Inside a robot vacuum, an upside-down plastic pan on the chassis floor forms the suction duct to the blower. Its open foot has to be sealed.
- Datum: robot centre, x right and y forward. The foot's outer corners, with their radii, are (59.7, −119.3, R3), (108, −119.3, R20), (146.4, −72, R8), (142, −43, R8) and (59.7, −43, R3).
- The foot's wall is 2 mm wide, down to about 1.6 along the slanting side.
- The pan's roof lands on three screw bosses, which hold its foot 0.8 mm above the flat floor.
- Suction inside: 1.5 kPa. Fine dust; opened only for repair.
- The screws should not have to bend the pan to close the joint.
- 200,000 a year.

Because the bosses fix the gap at 0.8 mm, the seal only has to fill it and follow any warp of two large mouldings. I take soft foam 1.2 mm thick, which is squeezed by a third. It still touches where the gap opens by a few tenths, and it asks little of the screws.

The ring follows the foot and is 3 mm wide on the straight sides. It shows 0.4 mm outside the 2 mm wall and 0.6 mm inside, so a small error in laying it down doesn't uncover the joint. Along the slanting side it narrows with the wall, to about 2.3 mm.

A solid rubber ring would need far more force for the same squeeze and could lift the pan's roof between the bosses. The part is flat and of one thickness, so it is cut from sheet foam on a steel-rule die.

The model, in OpenSCAD:

```openscad
// Pan gasket.

$fn = 96;

WALL = 2;
WELL = [-56.5, 56.5, -121, -22];
THICKNESS = 1.2;

function unit(v) = v / norm(v);

// Points of the arc that rounds corner p, between its neighbours a and b, counterclockwise.
function rounded(a, p, b, r) =
    let (
        u = unit(a - p),
        v = unit(b - p),
        centre = p + (u + v) * r / abs(cross(u, v)),
        start = atan2(-u.y, -u.x) - 90,
        turn = acos(-u * v),
        steps = ceil($fn * turn / 360)
    )
    [for (i = [0:steps]) let (t = start + turn * i / steps) centre + r * [cos(t), sin(t)]];

// Corners are [x, y, radius], counterclockwise.
module rounded_polygon(corners) {
    n = len(corners);
    xy = [for (c = corners) [c.x, c.y]];
    polygon([
        for (i = [0:n - 1])
            each rounded(xy[(i + n - 1) % n], xy[i], xy[(i + 1) % n], corners[i][2])
    ]);
}

module duct_plan(inset = 0) {
    left = WELL[1] + 3.2;
    rounded_polygon([
        [left + inset, -119.3 + inset, 3],
        [108 - inset / 2, -119.3 + inset, 20],
        [146.4 - inset, -72, 8],
        [142 - inset, -43 - inset, 8],
        [left + inset, -43 - inset, 3]
    ]);
}

module gasket() {
    linear_extrude(THICKNESS)
        difference() {
            duct_plan(-0.4);
            duct_plan(WALL + 0.6);
        }
}

gasket();
```
